- Holds a heavy rear door open at 90 degrees. It rides on the door and must drop in by its own weight.
- Datum: the top of a fixed 12 mm plate, z = 0. The door's shelf passes above it from z 3 to 44, with a 16.5 mm bore for the pin.
- The plate has a slot 12 mm wide, on a 101 mm radius about the hinge. It ends in a 17 mm hole at the open position.
- A screw over the pin has its underside at z 87, and a post's face stands 19 mm from the axis.
- The pin must stay captive while the door swings, and be lifted by hand to release it.
- Open, it takes 3.5 kN sideways from wind, slope and people.
- Wet and dirty; it slides bare.
- 20 a year.

The slot and the hole ask for two diameters. A 10 mm tip runs in the 12 mm slot, and a 16 mm shank rides on the plate until it reaches the 17 mm hole and falls in.

The tip is 10 mm long. The pin tops out at z 85, so the screw above allows 2 mm of lift, and 8 mm of tip stays in the slot.

The shank is 60 mm long below a 20 x 25 mm head. When it drops, the head lands on the shelf after 16 mm, and the shank goes right through the 12 mm plate. 3.5 kN shears it with only 17 MPa. The head clears the post by 9 mm.

I turn it from 304 bar, since paint or zinc would rub off in the bore and rust would stop it dropping.

The model, in build123d:

```python
"""Stay pin. Its shoulder rides on z = 0."""

from build123d import *

STAY_PIN = (16, 10, 10, 60)
STAY_HEAD = (20, 25)


def outline(corners):
    """A sketch through corners (x, y), or (x, y, radius) where one is rounded."""
    with BuildSketch(mode=Mode.PRIVATE) as shape:
        Polygon(*[corner[:2] for corner in corners], align=None)
        for x, y, radius in (corner for corner in corners if len(corner) == 3):
            fillet(shape.vertices().sort_by_distance((x, y, 0))[0], radius)
    return shape.sketch


def turn_section(section, mode=Mode.ADD):
    """Revolves a half section (radius, z) about z."""
    revolve(Plane.XZ * outline(section), Axis.Z, mode=mode)


STAY_TOP = STAY_PIN[3] + STAY_HEAD[1]
STAY_PIN_SECTION = [(0, -STAY_PIN[2]), (STAY_PIN[1] / 2 - 1, -STAY_PIN[2]), (STAY_PIN[1] / 2, 1 - STAY_PIN[2]), (STAY_PIN[1] / 2, 0),
                    (STAY_PIN[0] / 2, 0), (STAY_PIN[0] / 2, STAY_PIN[3]), (STAY_HEAD[0] / 2, STAY_PIN[3]), (STAY_HEAD[0] / 2, STAY_TOP - 1),
                    (STAY_HEAD[0] / 2 - 1, STAY_TOP), (0, STAY_TOP)]

with BuildPart() as pin:
    turn_section(STAY_PIN_SECTION)

result = pin.part
```
